- The only switch on a pool robot, pressed by a wet thumb and watertight at 2 m (20 kPa).
- Datum: the outer face of the lid, on the button's axis.
- Below: a 7 mm hole through the lid. A key switch stands under it, its top 3.4 mm below the datum; it needs 2.6 N.
- Above: a rigid window with a 16.6 mm hole, its outer face 11 mm up. Round the hole it comes down to 1.2 mm above the lid, out to 20.6 mm across, and can clamp what lies there.
- Water pressure alone must never press the switch.
- Chlorinated water and sun.
- Yearly need: 20,000.

Seal, spring and key can be one piece if it is soft, so it is pressed in silicone.

The foot is a flange 20.4 mm across and 1.5 mm thick. The window leaves it 1.2 mm, and that 20% squeeze seals it against the lid. From there a 16 mm cup rises through the window and ends 0.5 mm proud, where a thumb can feel it.

Wall and crown are 1.4 mm thick. A 4 mm stem hangs from the crown through the lid's hole and stops 0.2 mm above the switch, so a short press is enough.

At 2 m the water also pushes on the crown. Most of that goes down the cup's wall; I estimate 0.7 N at the stem, about a quarter of what the switch needs. This is to be tested in a pressure tank.

The model, in build123d:

```python
"""Power button."""

from build123d import *

BUTTON_D = 16
BUTTON_TOP = 184.5
DOME_TOP = 173  # the lid's outer face; this and BUTTON_TOP are heights above the pool's floor


def turned(points):
    """A section (r, z), revolved about z."""
    return Solid.revolve(Face(Plane.XZ * Wire.make_polygon(points)), 360, Axis.Z)


# Its soft crown carries a stem down onto the key switch; 2 m of water press that with 0.7 N, a quarter of what it needs
r, top = BUTTON_D / 2, BUTTON_TOP - DOME_TOP
with BuildPart() as button:
    add(turned([(0, top), (r - 1, top), (r, top - 1), (r, 1.5), (r + 2.2, 1.5), (r + 2.2, 0), (r - 1.4, 0), (r - 1.4, top - 1.4), (2, top - 1.4), (1.8, -3.2), (0, -3.2)]))

result = button.part
```
